This part carries a lying capacitor, 76.8 mm across, 142 mm long and 1.1 kg, on a converter chassis, and earths the mount. We need 3,000 a year.

Measure from the chassis face, the centreline, and the vertical face that the can's flat base bears on through a 0.5 mm pad. The can's axis is 47.4 mm up. Four self-clinching M4 standoffs (body 7.1, put through a 7.2 hole that closes into the 6.2 neck; hexagon head 7.9 x 0.8, flush at the rear) sit on a 60 mm square round the axis, and each is pulled forwards with 200 N.

The chassis has M4 holes on 80 x 86 mm, the rear pair 30.5 mm in front of the vertical face. Their screws are driven from above with the can in place.

At 131.5 mm the can's front must be supported and strapped down by a cable tie, 7 x 1.6 mm, which bows up to 2.5 mm below whatever it wraps. Shocks reach 10 g. Room: 175 x 105 x 100 mm.

The base needs a wall, the chassis a floor, and the front of the can a rest. One 2 mm sheet of 5052-H32 gives all three with three brake bends, and no press tool to pay for at 3,000 a year.

The upright is 77 x 85.5 mm, which leaves about 8 mm of sheet outside each standoff's centre. The foot is 77 mm wide too, and only its four ears reach out to 95 mm for the chassis screws. The screws' centres stand 4.6 mm outside the can's flank, so a driver passes.

The rest is a 30 mm tongue, stepped up so that its top meets the can at 9 mm. Its underside is at 7 mm, and the bowed tie still clears the chassis by 2.9 mm. Notches 10 mm long keep the tie in place. Round-ended reliefs, 3 mm wide, free the tongue from the foot where it bends.

At 10 g the can loads it with 110 N. Downwards that gives at most 110 × 16.5 / 20 = 91 MPa at the tongue's root, and lengthwise 110 × 46 / 51 = 99 MPa at the upright's bend.

The part in build123d (millimetres):

```python
"""Bracket, as clinched onto its standoffs; with clinch_hole = 7.2 it has the plain holes from before that.

x starts at the upright's rear face, 2 mm behind the vertical face that the brief measures from.
"""

from math import radians, tan
from build123d import *

SHEET, BEND_R = 2, 2
BRACKET_W, UPRIGHT_H, FOOT_L, CORNER = 77, 85.5, 122.5, 3.5
EAR_SPAN, EAR_TIP = 95, 12
FIX_D, FIX_X, FIX_PITCH_X, FIX_PITCH_Y = 4.8, 32.5, 80, 86  # ISO 273 coarse holes for M4 chassis screws
TONGUE_W, TONGUE_TOP, TONGUE_END, TONGUE_CORNER = 30, 9, 150, 2
JOG_X, JOG_ANGLE = 118.5, 50  # the step is sloped to clear the brake's die
RELIEF_W, RELIEF_X = 3, 117
NECK_W, NECK_L, TIE_X = 20, 10, 133.5
ROD_PITCH = 60
STANDOFF_AF = 7.9
STANDOFF_HEAD = 0.8
STANDOFF_NECK = 6.2
CAN_R = 38
SLEEVE_T = 0.4
CASE_R = CAN_R + SLEEVE_T
AXIS_Z = TONGUE_TOP + CASE_R
EAR_OUT = (EAR_SPAN - BRACKET_W) / 2
JOG_RISE = TONGUE_TOP - SHEET
JOG_RUN = JOG_RISE / tan(radians(JOG_ANGLE))
ROD_PLACES = GridLocations(ROD_PITCH, ROD_PITCH, 2, 2).locations


def station(x):
    """The plane square to the can's axis at x."""
    return Plane.YZ.offset(x).shift_origin((x, 0, AXIS_Z))


def foot_edge():
    """One side of the foot, from the rear ear round to the root of the tongue."""
    side, tip, front = BRACKET_W / 2, EAR_SPAN / 2, FIX_X + FIX_PITCH_X
    flat, root, relief = EAR_TIP / 2, EAR_TIP / 2 + EAR_OUT, TONGUE_W / 2 + RELIEF_W
    return [(FIX_X - root, side), (FIX_X - flat, tip), (FIX_X + flat, tip), (FIX_X + root, side),
            (front - root, side), (front - flat, tip), (FOOT_L - CORNER, tip), (FOOT_L, tip - CORNER),
            (FOOT_L, relief), (RELIEF_X, relief), (RELIEF_X, TONGUE_W / 2)]


def tongue_edge():
    """One side of the tongue, from the notch for the tie to the tip."""
    side, back, front = TONGUE_W / 2, TIE_X - NECK_L / 2, TIE_X + NECK_L / 2
    return [(back, side), (back, NECK_W / 2), (front, NECK_W / 2), (front, side - TONGUE_CORNER),
            (front + TONGUE_CORNER, side), (TONGUE_END - TONGUE_CORNER, side), (TONGUE_END, side - TONGUE_CORNER)]


def both_sides(edge):
    return [(x, -y) for x, y in edge] + edge[::-1]


clinch_hole = None

with BuildPart() as bracket:
    with BuildSketch(Plane.XZ):
        with BuildLine():
            FilletPolyline((0, UPRIGHT_H), (0, 0), (FOOT_L, 0), radius=BEND_R + SHEET)
            offset(amount=SHEET, side=Side.LEFT)
        make_face()
    extrude(amount=EAR_SPAN / 2, both=True)
    with BuildSketch():
        Polygon(*both_sides([(0, BRACKET_W / 2)] + foot_edge()), align=None)
        with Locations((FIX_X + FIX_PITCH_X / 2, 0)), GridLocations(FIX_PITCH_X, FIX_PITCH_Y, 2, 2):
            Circle(FIX_D / 2, mode=Mode.SUBTRACT)
    extrude(amount=UPRIGHT_H, mode=Mode.INTERSECT)
    chamfer(bracket.edges().filter_by(Axis.X).group_by(Axis.Z)[-1], CORNER)
    with BuildPart():  # the tongue, joggled up under the can
        with BuildSketch(Plane.XZ):
            with BuildLine():
                low, high = SHEET / 2, TONGUE_TOP - SHEET / 2
                FilletPolyline((0, low), (JOG_X, low), (JOG_X + JOG_RUN, high), (TONGUE_END, high),
                               radius=BEND_R + SHEET / 2)
                offset(amount=SHEET / 2)
            make_face()
        extrude(amount=TONGUE_W / 2, both=True)
        with BuildSketch():
            Polygon(*both_sides([(RELIEF_X, TONGUE_W / 2)] + tongue_edge()), align=None)
        extrude(amount=TONGUE_TOP, mode=Mode.INTERSECT)
    with Locations((RELIEF_X, 0)), GridLocations(0, TONGUE_W + RELIEF_W, 1, 2):  # the reliefs end round
        Hole(RELIEF_W / 2)
    with BuildSketch(station(0)), Locations(*ROD_PLACES):
        Circle((clinch_hole or STANDOFF_NECK) / 2)
    extrude(amount=SHEET, mode=Mode.SUBTRACT)
    if not clinch_hole:
        with BuildSketch(station(0)), Locations(*ROD_PLACES):
            RegularPolygon(STANDOFF_AF / 2, 6, major_radius=False, rotation=30)
        extrude(amount=STANDOFF_HEAD, mode=Mode.SUBTRACT)

result = bracket.part
```
